- One of two equal side plates of a rear swing arm; they stand 168 mm apart.
- Datum: pivot centre; rearward, then up, in mm.
- Pivot tube, 34 across: (0, 0). Cross tube, 30 across: (125, -22).
- Wheel axle, 20 across: (440, -35).
- Damper eye, M8: (90, 220).
- Motor: centre (70, 95), four M8 screws on a 110 circle. It drives the wheel by a belt, which needs tensioning. Its 70 mm pulley turns behind the other plate.
- Brake caliper, M8: (380, 45) and (358, 22).
- Mudguard, M5: (300, 224) and (350, 224).
- Belt cover, M5 threads: (322, 24) and (415, 0).
- Full stroke: 2.6 kN up at the axle, 4.8 kN from the damper.
- Road spray. 200 a year.

Everything on this arm bolts or welds to flat faces, so each side is one plate, with material round every point that is held. I cut it by laser from 10 mm 6061. One pattern serves both sides, and some holes stay unused on each.

The outline runs from the pivot to the axle along the bottom, and branches up to damper and mudguard. Between the branches it is hollowed with 40 mm radii, which leave no sharp inner corner. Four windows take out more mass.

Round the motor's centre is a 72 mm opening, through which the pulley can be reached. The four motor holes are slots that point at the axle and give 4 mm for tensioning the belt.

The small holes and the axle's are drilled after welding, since the two plates must line up. A load test should look first at the strip between the hollowed edge and the window behind the motor, which narrows to 12 mm near (180, 76). At full stroke the axle's 2.6 kN acts 252 mm behind the web under that window, and the strip lies 67 mm from that web: 2.6 x 252 / 67 = 9.8 kN, or about 80 MPa over 12 x 10 mm. The damper's force passes through the lands beside the motor opening, which bear far less. The front one is the weaker, since a motor slot leaves only 9.5 and 12.5 mm of it. The damper's 4.8 kN acts 74 mm from the middle of the rear land, and the front land lies 112 mm from there: 4.8 x 74 / 112 = 3.2 kN, or about 14 MPa over 22 x 10 mm.

The model, in FreeCAD:

```python
"""Swing plate. x runs rearward and y up, with the pivot's centre at (400, 310); z is the thickness."""

import math
import FreeCAD as App
import Part
from FreeCAD import Vector

sin = lambda degrees: math.sin(math.radians(degrees))
cos = lambda degrees: math.cos(math.radians(degrees))
polar = lambda r, degrees: (r * cos(degrees), r * sin(degrees))
heading = lambda x, y: math.degrees(math.atan2(y, x))
TYRE_R = 275
REAR_AXLE_X = 840
EYE_HAT = (8.2, 12, 7.1, 20, 0.9)
CALIPER_HOLES = [polar(100, a) for a in (-12, -30)]
REAR_CALIPER_TURN = 245
SWING_PIVOT = (400, 310)
SWING_PLATE = 10
ROAD_MOTOR = (470, 405)
SWING_BRACE = (525, 288)
ROAD_MOTOR_SCREWS = [polar(55, a) for a in (75, 165, 255, 345)]
REAR_DAMPER_LOW = (490, 530)
BELT_CASE_SCREWS = ((722, 334), (815, 310))
GUARD_SCREWS = ((700, 534), (750, 534))
CLEAR = {3: 3.4, 4: 4.5, 5: 5.5, 6: 6.6, 8: 9, 10: 11}


def wrap(*circles):
    """Tangents round circles (x, y, r), counter-clockwise; a negative r is a hollow."""
    pairs = list(zip(circles, circles[1:] + circles[:1]))
    normals = [heading(b[0] - a[0], b[1] - a[1]) - math.degrees(math.acos((a[2] - b[2]) / math.dist(a[:2], b[:2]))) for a, b in pairs]
    on = lambda c, angle: Vector(c[0] + c[2] * cos(angle), c[1] + c[2] * sin(angle), 0)
    edges = []
    for (a, b), before, angle in zip(pairs, normals[-1:] + normals, normals):
        if a[2]:
            turn = (angle - before) % 360 - 360 * (a[2] < 0)
            edges.append(Part.Arc(on(a, before), on(a, before + turn / 2), on(a, angle)).toShape())
        edges.append(Part.LineSegment(on(a, angle), on(b, angle)).toShape())
    return Part.Face(Part.Wire(edges))


def caliper_holes(turn=0):
    return [(x * cos(turn) - y * sin(turn), x * sin(turn) + y * cos(turn)) for x, y in CALIPER_HOLES]


def slot(x, y, length, width, angle):
    """A round-ended slot centred at (x, y), with its overall length along the angle."""
    dx, dy = polar((length - width) / 2, angle)
    return wrap((x - dx, y - dy, width / 2), (x + dx, y + dy, width / 2))


REAR_AXLE_AT = (REAR_AXLE_X, TYRE_R)
REAR_CALIPER_HOLES = [(REAR_AXLE_X + x, TYRE_R - y) for x, y in caliper_holes(REAR_CALIPER_TURN)]
PIVOT_TUBE_D = 34
BRACE_D = 30

(mx, mz), (gx, gz) = ROAD_MOTOR, GUARD_SCREWS[1]
thickness = Vector(0, 0, SWING_PLATE)
plate = wrap((*SWING_PIVOT, 30), (*SWING_BRACE, 28), (*REAR_AXLE_AT, 24), (*REAR_CALIPER_HOLES[0], 13), (650, 372, -40), (572, 470, -40), (gx, gz, 11), (*REAR_DAMPER_LOW, 16), (mx - 53, mz + 14, 16)).extrude(thickness)

holes = [
    (SWING_PIVOT, PIVOT_TUBE_D / 2 + 0.15),
    (SWING_BRACE, BRACE_D / 2 + 0.15),
    (REAR_AXLE_AT, 10.1),
    (REAR_DAMPER_LOW, EYE_HAT[0] / 2),
    *[(at, CLEAR[8] / 2) for at in REAR_CALIPER_HOLES],
    *[(at, CLEAR[5] / 2) for at in GUARD_SCREWS],
    *[(at, 2.5) for at in BELT_CASE_SCREWS],
    (ROAD_MOTOR, 36),
]
cuts = [Part.makeCylinder(r, SWING_PLATE, Vector(x, y, 0)) for (x, y), r in holes]

openings = [slot(mx + x, mz + y, CLEAR[8] + 4, CLEAR[8], heading(REAR_AXLE_X - mx, TYRE_R - mz)) for x, y in ROAD_MOTOR_SCREWS]
openings += [
    wrap((665, 293, 15), (785, 287, 13), (745, 304, 14)),
    wrap((588, 300, 20), (605, 312, 14), (562, 372, 17)),
    wrap((452, 308, 14), (478, 318, 12), (462, 316, 13)),
    wrap((542, 526, 8), (630, 530, 4.5)),
]
cuts += [face.extrude(thickness) for face in openings]

result = plate.cut(cuts)
Part.show(result)
```
